At each end of a servo motor's welded stator stack, one of these gives the end casting a flat face and a true centre. The casting has a spigot 79.96 mm across and 2.3 high. The 0.5 mm sheets behind it are 85.9 square, with corners relieved to 29.3 from both centre lines at R5.5 and a flat 35 wide and 0.6 deep on each side; the outlines must run flush. Four M4 bolts pass at (23.5, 37) from the centre and every quarter turn, and a 4 mm pin passes at (23.5, -37); seen from outside, the stack's other end is the mirror image. Coil ends 73.2 across pass through the middle. The finished stack must be 87 mm long within 0.05, though sheet thickness varies. We use 6,000 a year.

Thin sheets can't be faced or hold a register, so this one is 2.5 mm thick, deeper than the 2.3 mm spigot. It is stamped in DC01 from thicker strip with a small bore. Once it is welded to the stack, its face and its 80 mm bore are cut from the stator's own centre. Length and concentricity then no longer depend on the strip.

The bore leaves 0.04 mm over the spigot and has a 0.3 lead-in on the outer face. At the side flats 2.35 mm of steel remains round it. All eight lobes get the same 4.5 mm hole. That clears the bolts and the pin, and lets one stamping serve either end, turned over.

The model, in FreeCAD:

```python
"""End lamination. Faced and bored on the welded stack, true to its bore; with a hole in every lobe it serves at either end."""

import FreeCAD as App
import Part
from FreeCAD import Vector
from math import cos, radians, sin, tan

EDGE_BREAK = 0.3
M4 = 4
CLEARANCE = {M4: 4.5}
BODY = 85.9
RELIEF, RELIEF_R, LOBE_R = 29.3, 5.5, 4
FLAT_W, FLAT_DEPTH, FLAT_RAMP, FLAT_R = 35, 0.6, 2.5, 2
TIE_OUT, TIE_SIDE = 37, 23.5
TIE_HOLES = [(TIE_SIDE, TIE_OUT), (-TIE_OUT, TIE_SIDE), (-TIE_SIDE, -TIE_OUT), (TIE_OUT, -TIE_SIDE)]
OTHER_LOBES = [(x, -y) for x, y in TIE_HOLES]
REGISTER_D = 80
END_T = 2.5  # one thick sheet at each end takes the facing cut and the register in place of five thin ones


def polar(radius, angle):
    return radius * cos(radians(angle)), radius * sin(radians(angle))


def rounded_polygon(corners):
    """An outline from (x, y, radius) corners, anticlockwise."""
    points = [Vector(x, y, 0) for x, y, radius in corners]
    arcs = []
    for i, (x, y, radius) in enumerate(corners):
        corner = points[i]
        back = (points[i - 1] - corner).normalize()
        ahead = (points[(i + 1) % len(points)] - corner).normalize()
        half_angle = back.getAngle(ahead) / 2
        setback = radius / tan(half_angle)
        middle = (back + ahead).normalize() * (radius / sin(half_angle) - radius)
        arcs.append((corner + back * setback, corner + middle, corner + ahead * setback))
    edges = []
    for i, (start, middle, end) in enumerate(arcs):
        edges.append(Part.LineSegment(arcs[i - 1][2], start).toShape())
        edges.append(Part.Arc(start, middle, end).toShape())
    return Part.Face(Part.Wire(edges))


def turned(corners, angle):
    c, s = polar(1, angle)
    return [(c * x - s * y, s * x + c * y, radius) for x, y, radius in corners]


def lobe_corners():
    """One relieved corner of the square, between its two lobes."""
    half = BODY / 2
    return [(half, RELIEF, LOBE_R), (RELIEF, RELIEF, RELIEF_R), (RELIEF, half, LOBE_R)]


def stack_corners():
    """The body's section with a shallow flat sunk between the lobes of each side."""
    half, floor, edge = BODY / 2, BODY / 2 - FLAT_DEPTH, FLAT_W / 2
    side = [(half, -edge - FLAT_RAMP, FLAT_R), (floor, -edge, FLAT_R), (floor, edge, FLAT_R), (half, edge + FLAT_RAMP, FLAT_R)]
    return [corner for k in range(4) for corner in turned(side + lobe_corners(), 90 * k)]


sheet = rounded_polygon(stack_corners()).extrude(Vector(0, 0, END_T))
sheet = sheet.cut(Part.makeCylinder(REGISTER_D / 2, END_T))
register_rim = [
    e for e in sheet.Edges
    if isinstance(e.Curve, Part.Circle)
    and abs(e.Curve.Radius - REGISTER_D / 2) < 1e-4
    and abs(e.CenterOfMass.z - END_T) < 1e-4
]
sheet = sheet.makeChamfer(EDGE_BREAK, register_rim)
holes = [Part.makeCylinder(CLEARANCE[M4] / 2, END_T + 2, Vector(x, y, -1)) for x, y in TIE_HOLES + OTHER_LOBES]

result = sheet.cut(holes)
Part.show(result)
```
